Each burner's tap needs a housing; that makes 400,000 a year. Datum: rail axis along x, plug axis upward, rear is +y, in mm.

The 16 mm rail has a 6.5 port on top, sealed by an 11 mm rubber gasket; two M4 screws at y = ±16.5 pull from below. The brass plug tapers 1:5, 7.7 wide at z = 10.5, and opens rearward at z = 16 (full flame, 2.5 hole) and z = 20 (low flame, 1.5). Above it a pin sweeps a radius of 7.5, down to z = 28.5. The cover lies at 34.5, with M3 screws at x = ±13. An M3 x 0.5 bypass screw at y = 13 meters the low flame; its sealed head is 4.9 wide.

All gas then passes a safety valve: M14 x 1 unit from the rear at x = 24, z = 17.5, flange at y = 37, disc at y = 17, opened by a 4.9 mm pin from the front. An 8 mm tube with an M12 x 1 nut leaves rearward at x = 0, z = 17.5, y = 37.

Gas-tight walls and a lapped taper want dense metal, so I forge 6061 aluminium, temper it to T6 and machine it. The forging has 3 degrees of draft.

The main barrel is 22 mm across, with a 16 mm chamber for the pin. The taper seals over 3.75 mm below the main passage and 3.75 mm above the low one. A spigot of 6.3 mm keys the body in the rail's port, and a 13 mm pocket round it leaves the gasket room to bulge.

A web 11 mm thick carries the valve's barrel, 20 mm across, which leaves 3 mm round the M14 thread. Every passage is a straight drilling. The main one runs rearward from the plug. Cross drillings of 3.5 mm at y = 12 and 20 lead to the valve seat and back from behind it. Pressed balls shut their mouths, the main passage between them and the end of the low passage.

The low flame's gas drops from the bypass screw into the main passage before the valve, so it is supervised too.

The model, in FreeCAD:

```python
"""Tap body. Gas rises through the spigot, which keys the tap in the rail's port, into the plug, and leaves by the main passage, or by the low one and down through the bypass screw.
Both reach the outlet only through the safety valve's seat."""

import FreeCAD as App
import Part
from FreeCAD import Vector
from math import radians, sqrt, tan

BODY_D, BODY_TOP, CHAMBER_D, CHAMBER_Z, FORGE_DRAFT = 22, 34.5, 16, 27.5, 3
TAPER, TAPER_Z, TAPER_D = 0.2, 10.5, 7.7  # 1 : 5; it seals over 3.75 below the main passage and 3.75 above the low one
SPIGOT_D = 6.3
SPIGOT_Z = 6
SPIGOT_BORE = 4
POCKET_D = 13
GASKET_Z = 9.2
CLAMP_DY = 16.5
STRAP_THREAD = 9.2
STRAP_DRILL = 10.5
OUTLET_Y, OUTLET_Z, MAIN_Z, MAIN_D, LOW_Z, LOW_D = 37, 17.5, 16, 2.5, 20, 1.5
BALL_HOLE = 2.45
BALL_HOLE_DEPTH = 7.6
COVER_DX = 13
COVER_THREAD = 6.5
COVER_DRILL = 8
BYPASS_Y = 13
BYPASS_BORE = 5
BYPASS_MOUTH = 5.6
BYPASS_STEP = 27.5
BYPASS_THREAD = 22.5
BYPASS_SEAT = 19
VALVE_X, VALVE_D, VALVE_FRONT, VALVE_SEAT, VALVE_SPOT, WEB_W, WEB_L, WEB_T = 24, 20, 1, 17, 8, 35, 25, 11
LINK_YS, LINK_D = (12, 20), 3.5  # one drilling leads to the seat, the other back from behind it
STOPPER_HOLE = 3.95
STOPPER_HOLE_DEPTH = 3.7
MAGNET_THREAD = 14
MAGNET_TAPPED = 9
PIPE_BORE = 8.2
BOSS_D, NUT_THREAD, SOCKET_THREAD, SOCKET_STEP, SOCKET_DEPTH, CONE_D = 16, 12, 8.5, 10, 14, 10
CONE_RISE = 1 / (2 * tan(radians(30)))  # length per mm of diameter on the 60 degree cones
RAIL_D = 16


def taper_radius(z):
    return (TAPER_D + TAPER * (z - TAPER_Z)) / 2


def turned(*profile):
    """A body of revolution about z from (radius, z) corners."""
    points = [Vector(r, 0, z) for r, z in profile]
    face = Part.Face(Part.makePolygon(points + points[:1]))
    return face.revolve(Vector(0, 0, 0), Vector(0, 0, 1), 360)


def rod(d, z0, z1):
    return Part.makeCylinder(d / 2, abs(z1 - z0), Vector(0, 0, min(z0, z1)))


def drilled(d, z0, z1):
    """A hole from z0 to z1 that ends in the drill's point."""
    return turned((0, z0), (d / 2, z0), (d / 2, z1), (0, z1 + 0.3 * d * (1 if z1 > z0 else -1)))


def smooth_wire(z, heading, *corners):
    """A closed wire at height z through (x, y) points, of lines and arcs that each run on tangent to the last."""
    points = [Vector(x, y, z) for x, y in corners]
    edges = []
    for start, end in zip(points, points[1:] + points[:1]):
        length = (end - start).Length
        chord = (end - start).normalize()
        if heading.cross(chord).Length < 1e-6:
            edges.append(Part.LineSegment(start, end).toShape())
        else:
            halfway = heading + chord
            middle = start + halfway * (length / halfway.Length**2)
            edges.append(Part.Arc(start, middle, end).toShape())
        heading = chord * (2 * heading.dot(chord)) - heading
    return Part.Wire(edges)


def drafted(outline, height):
    """An outline carried up or down from the outlet's height, narrowing by the forging draft."""
    inset = abs(height) * tan(radians(FORGE_DRAFT))
    return Part.makeLoft([outline(OUTLET_Z, 0), outline(OUTLET_Z + height, inset)], True, True)


def placed(tool, placement):
    """A body moved from the origin to a placement."""
    return tool.transformed(placement.toMatrix())


def socket():
    """The room of a compression socket whose face is z = 0."""
    tap_r, seat = NUT_THREAD / 2 - 0.5, SOCKET_STEP + (CONE_D - PIPE_BORE) * CONE_RISE
    return turned((0, 0), (NUT_THREAD / 2, 0), (NUT_THREAD / 2, -SOCKET_THREAD), (tap_r, -SOCKET_THREAD), (tap_r, -SOCKET_STEP), (CONE_D / 2, -SOCKET_STEP),
                  (PIPE_BORE / 2, -seat), (PIPE_BORE / 2, -SOCKET_DEPTH), (0, -SOCKET_DEPTH))


ALONG_Y = App.Rotation(Vector(1, 0, 0), -90)
ALONG_X = App.Rotation(Vector(0, 1, 0), 90)
TAP_OUTLET = App.Placement(Vector(0, OUTLET_Y, OUTLET_Z), ALONG_Y)
VALVE_AXIS = App.Placement(Vector(VALVE_X, 0, OUTLET_Z), ALONG_Y)
LINK_MOUTHS = [App.Placement(Vector(WEB_W, y, MAIN_Z), ALONG_X) for y in LINK_YS]


def upper_outline(z, inset):
    """The round body with the cover's lugs and the bypass boss, their inner corners rounded by 2."""
    body_r, lug_r, boss_r, r = BODY_D / 2 - inset, 4.5 - inset, 5 - inset, 2 + inset
    k = body_r / (body_r + r)
    # centres of the corner arcs at the lugs and at the boss
    lug_y = lug_r + r
    lug_x = sqrt((body_r + r) ** 2 - lug_y**2)
    boss_y = (BYPASS_Y**2 + (body_r + r) ** 2 - (boss_r + r) ** 2) / (2 * BYPASS_Y)
    boss_x = sqrt((body_r + r) ** 2 - boss_y**2)
    # where the boss runs into its corner arcs
    end_x = boss_x * boss_r / (boss_r + r)
    end_y = BYPASS_Y + (boss_y - BYPASS_Y) * boss_r / (boss_r + r)
    return smooth_wire(
        z,
        Vector(1, 0, 0),
        (lug_x, -lug_r),
        (COVER_DX, -lug_r),
        (COVER_DX, lug_r),
        (lug_x, lug_r),
        (k * lug_x, k * lug_y),
        (k * boss_x, k * boss_y),
        (end_x, end_y),
        (-end_x, end_y),
        (-k * boss_x, k * boss_y),
        (-k * lug_x, k * lug_y),
        (-lug_x, lug_r),
        (-COVER_DX, lug_r),
        (-COVER_DX, -lug_r),
        (-lug_x, -lug_r),
        (-k * lug_x, -k * lug_y),
        (k * lug_x, -k * lug_y),
    )


def lower_outline(z, inset):
    """The round body with the clamp's lugs, their inner corners rounded by 2."""
    body_r, lug_r, r = BODY_D / 2 - inset, 5.5 - inset, 2 + inset
    k = body_r / (body_r + r)
    lug_x = lug_r + r
    lug_y = sqrt((body_r + r) ** 2 - lug_x**2)
    return smooth_wire(
        z,
        Vector(0, 1, 0),
        (lug_r, lug_y),
        (lug_r, CLAMP_DY),
        (-lug_r, CLAMP_DY),
        (-lug_r, lug_y),
        (-k * lug_x, k * lug_y),
        (-k * lug_x, -k * lug_y),
        (-lug_r, -lug_y),
        (-lug_r, -CLAMP_DY),
        (lug_r, -CLAMP_DY),
        (lug_r, -lug_y),
        (k * lug_x, -k * lug_y),
        (k * lug_x, k * lug_y),
    )


def web_outline(z, inset):
    """The web's rectangle, its corners rounded by 2."""
    r = 2
    return smooth_wire(
        z,
        Vector(1, 0, 0),
        (r, inset),
        (WEB_W - r, inset),
        (WEB_W - inset, r),
        (WEB_W - inset, WEB_L - r),
        (WEB_W - r, WEB_L - inset),
        (r, WEB_L - inset),
        (inset, WEB_L - r),
        (inset, r),
    )


def tap_forging():
    # a web carries the safety valve's barrel
    web = drafted(web_outline, WEB_T / 2).fuse(drafted(web_outline, -WEB_T / 2))
    boss_top = OUTLET_Z + BOSS_D / 2
    boss_profile = Part.makePolygon([
        Vector(0, 4, OUTLET_Z),
        Vector(0, OUTLET_Y, OUTLET_Z),
        Vector(0, OUTLET_Y, boss_top),
        Vector(0, 4, boss_top),
        Vector(0, 4, OUTLET_Z),
    ])
    boss = Part.Face(boss_profile).revolve(Vector(0, 0, OUTLET_Z), Vector(0, 1, 0), 360)
    barrel = turned((0, OUTLET_Y), (VALVE_D / 2, OUTLET_Y), (VALVE_D / 2, VALVE_SEAT - 2), (4.5, VALVE_SEAT - 5), (0, VALVE_SEAT - 5))
    return (
        drafted(upper_outline, BODY_TOP - OUTLET_Z)
        .fuse(drafted(lower_outline, -OUTLET_Z))
        .fuse(boss)
        .fuse(web)
        .fuse(placed(barrel, VALVE_AXIS))
        .removeSplitter()
    )


body = (
    tap_forging()
    .cut(Part.makeCylinder(RAIL_D / 2, 2 * BODY_D, Vector(-BODY_D, 0, 0), Vector(1, 0, 0)))
    .cut(rod(POCKET_D, 0, GASKET_Z))
    .fuse(rod(SPIGOT_D, SPIGOT_Z, GASKET_Z))
    .cut(rod(SPIGOT_BORE, 0, BODY_TOP))
    .cut(turned((0, TAPER_Z), (TAPER_D / 2, TAPER_Z), (taper_radius(CHAMBER_Z), CHAMBER_Z), (CHAMBER_D / 2, CHAMBER_Z),
                (CHAMBER_D / 2, BODY_TOP), (0, BODY_TOP)))
)

body = body.cut(placed(socket(), TAP_OUTLET))
for d, z in ((BALL_HOLE, LOW_Z), (STOPPER_HOLE, MAIN_Z)):
    hole = drilled(d, 0, -SOCKET_DEPTH - BALL_HOLE_DEPTH)
    body = body.cut(placed(hole, App.Placement(Vector(0, OUTLET_Y, z), ALONG_Y)))

for tool in (
    rod(VALVE_SPOT, 0, VALVE_FRONT),
    rod(BYPASS_BORE, 0, VALVE_SEAT),
    rod(MAGNET_THREAD - 1, VALVE_SEAT, OUTLET_Y),
    rod(MAGNET_THREAD, OUTLET_Y - MAGNET_TAPPED, OUTLET_Y),
    turned((0, VALVE_FRONT), (BYPASS_MOUTH / 2, VALVE_FRONT), (0, VALVE_FRONT + BYPASS_MOUTH * CONE_RISE)),
):
    body = body.cut(placed(tool, VALVE_AXIS))

for mouth in LINK_MOUTHS:
    body = body.cut(placed(drilled(LINK_D, 0, -WEB_W), mouth)).cut(placed(drilled(STOPPER_HOLE, 0, -STOPPER_HOLE_DEPTH), mouth))

for d, z in ((MAIN_D, MAIN_Z), (LOW_D, LOW_Z)):
    body = body.cut(placed(rod(d, 0, OUTLET_Y), App.Placement(Vector(0, 0, z), ALONG_Y)))

for tool in (
    rod(BYPASS_BORE, BYPASS_STEP, BODY_TOP),
    rod(3, BYPASS_THREAD, BODY_TOP),
    drilled(2.5, BODY_TOP, BYPASS_SEAT),
    rod(LOW_D, MAIN_Z, BODY_TOP),
    turned((0, BODY_TOP), (BYPASS_MOUTH / 2, BODY_TOP), (0, BODY_TOP - BYPASS_MOUTH * CONE_RISE)),
):
    body = body.cut(tool.translated(Vector(0, BYPASS_Y, 0)))

for x in (-COVER_DX, COVER_DX):
    for tool in (rod(3, BODY_TOP, BODY_TOP - COVER_THREAD), drilled(2.5, BODY_TOP, BODY_TOP - COVER_DRILL)):
        body = body.cut(tool.translated(Vector(x, 0, 0)))

for y in (-CLAMP_DY, CLAMP_DY):
    for tool in (rod(4, 0, STRAP_THREAD), drilled(3.3, 0, STRAP_DRILL)):
        body = body.cut(tool.translated(Vector(0, y, 0)))

result = body.removeSplitter()
Part.show(result)
```
